Where a raised steel box ends on top of a busbar housing, dripping or hose water could run in beneath it. The joint must be closed after the box is shut, working from outside only. Heights are in mm from the housing's top face.

- Box end: a flap of 2 mm sheet whose lower edge stands 0.8 above the housing. The box is 130 wide outside; its side walls, also 2 thick, run down past the housing's top face.
- Housing under the flap: a flat plate, 122 wide, on flanges flush with its side edges. Plate and flange are 3 thick together; below them the box's end is already closed.
- Beyond the box: the plate widens to 130 and has side edges turned down by 8. These start 3 from the box's end face, which leaves an open notch at each side.
- Both surfaces are painted steel, warmed by the busbars to at most 40 K above the room.
- Protection: IP55, with no later opening.
- The same joint occurs above and below at both ends of the box, 1,600 times a year.

The gap changes from 0.8 mm under the flap to a 3 mm notch at each side, and nothing can be placed from inside. A polyurethane sealant can be gunned into all of it in one pass and bonds to paint.

Under the flap it fills the 0.8 mm gap through the full 2 mm of sheet. Outside, the bead extends 3 mm along the plate and 3 mm up the box, so it covers 2.2 mm of the flap above the gap. Its outer corner is smoothed off at 45 degrees.

At each side the bead turns down and fills the notch between the box and the plate's turned edge, 3 mm long and 8 mm deep. It also fills the space beside the narrower plate, behind the box walls. The seal is therefore continuous across the full 130 mm.

CAD program (OpenSCAD, mm):

```openscad
// Box seal.

$fn = 96;

SHEET = 1.5;
WIDTH = 130;
LIP = 8;
BOX_T = 2;
BOX_PLAY = 0.8;
SEATED = 2.5;
FOOT_BEAD = 3;
SEAT_Y = WIDTH / 2 - SHEET - SEATED;  // side edges of the narrower plate
BOX_Y = WIDTH / 2 - BOX_T;  // inner faces of the box's side walls

eps = 0.01;

module seal() {
    box_h = 2 * SHEET + BOX_PLAY;

    difference() {
        union() {
            rotate([90, 0, 0])
                linear_extrude(height = WIDTH, center = true)
                    polygon([
                        [0, -LIP],
                        [FOOT_BEAD, -LIP],
                        [FOOT_BEAD, 1],
                        [1, FOOT_BEAD],
                        [0, FOOT_BEAD]
                    ]);
            translate([-BOX_T, -BOX_Y, BOX_PLAY - box_h])
                cube([BOX_T + eps, 2 * BOX_Y, box_h]);
        }
        translate([-FOOT_BEAD - eps, -SEAT_Y, -LIP - eps])
            cube([2 * (FOOT_BEAD + eps), 2 * SEAT_Y, LIP + eps]);
    }
}

seal();
```
